Make the disc that joins a small gripper to an ISO 9409-1-50-4-M6 robot flange. Everything is measured from the flange's face, downward.

Flange side: a 31.5 mm centring recess; four M6 screws on a 50 mm circle at 45°, 135°, 225° and 315°, put in from below; a 6 mm dowel on the same circle at 0°. The same dowel must also clock the housing underneath.

Housing side: it meets the disc at 10 mm depth, in a bored seat of 63.06 mm. Its M3 threads lie at radius 27, at 20°, 110°, 200° and 290°, and their screws go in from above before the arm is fitted.

The gripper's motor stands on the axis. Its tail, within a 16 mm circle, reaches right up to the flange's face, and its leads turn down beside it. The gripper weighs under 0.5 kg. It must come back to the same place after removal. 20 a year.

It has to run true to the arm and bear four M6 screws, so I make it from 6061 aluminium. Pilot, face and rim are turned in one chucking, then holes and pockets are milled.

The disc is 63 mm across, 0.06 mm under its seat, and 10 mm thick. The pilot adds 3 mm at 31.5 mm. From below, 11 mm counterbores sink the M6 heads 6.5 mm deep and leave 3.5 mm of metal under each. From above, 3.4 mm deep counterbores hide the M3 heads, so nothing stands between disc and flange.

The motor's tail needs a well 24 mm across and 11.5 mm deep, which reaches into the pilot and leaves a 1.5 mm floor. A wider recess, 36 mm by 6.5 mm, gives the leads room to turn.

The dowel is pressed into a 5.98 mm hole that runs right through, so one 20 mm pin stands out 5 mm on each side and clocks arm and housing together.

CAD program (CadQuery, mm):

```python
"""Coupling. Fits the arm's ISO 9409-1-50-4-M6 flange.

Its underside, on the housing, lies on z = 0 and the flange's face at z = 10; a depth below that face is 10 - z.
"""

import math
import cadquery as cq

LEAD_IN = 0.4  # chamfer of mouths and ends that go together
M3_CLOSE = 3.4
COLLAR_R, COLLAR_ANGLES = 27, (20, 110, 200, 290)  # four screws draw the coupling down on inserts
COLLAR_CBORE, COLLAR_CBORE_H = 6.2, 3.4
COUPLING_D, COUPLING_T = 63, 10  # ISO 9409-1-50-4-M6 tool flange
PILOT_D, PILOT_H = 31.5, 3
FLANGE_PCD, FLANGE_HOLE, FLANGE_CBORE, FLANGE_CBORE_H = 50, 6.6, 11, 6.5
FLANGE_ANGLES = (45, 135, 225, 315)
FLANGE_DOWEL_HOLE = 5.98
RECESS_D, RECESS_H = 36, 6.5  # room for the motor's lead
WELL_D, WELL_H = 24, 11.5  # and for its encoder


def polar(radius, angle):
    return radius * math.cos(math.radians(angle)), radius * math.sin(math.radians(angle))


def ring(radius, angles):
    return [polar(radius, a) for a in angles]


coupling = (
    cq.Workplane("XY")
    .circle(COUPLING_D / 2)
    .extrude(COUPLING_T)
    .edges("%CIRCLE")
    .chamfer(LEAD_IN)
    .faces(">Z")
    .workplane(origin=(0, 0, 0))
    .circle(PILOT_D / 2)
    .extrude(PILOT_H)
    .faces(">Z")
    .edges()
    .chamfer(LEAD_IN)
)
coupling = coupling.cut(cq.Workplane("XY").circle(RECESS_D / 2).extrude(RECESS_H))
coupling = coupling.cut(cq.Workplane("XY").circle(WELL_D / 2).extrude(WELL_H))
coupling = (
    coupling.faces("<Z")
    .workplane(origin=(0, 0, 0))
    .pushPoints(ring(FLANGE_PCD / 2, FLANGE_ANGLES))
    .cboreHole(FLANGE_HOLE, FLANGE_CBORE, FLANGE_CBORE_H)
    .pushPoints([(FLANGE_PCD / 2, 0)])
    .hole(FLANGE_DOWEL_HOLE)
)
coupling = (
    coupling.copyWorkplane(cq.Workplane("XY", origin=(0, 0, COUPLING_T)))
    .pushPoints(ring(COLLAR_R, COLLAR_ANGLES))
    .cboreHole(M3_CLOSE, COLLAR_CBORE, COLLAR_CBORE_H)
)

result = coupling
```
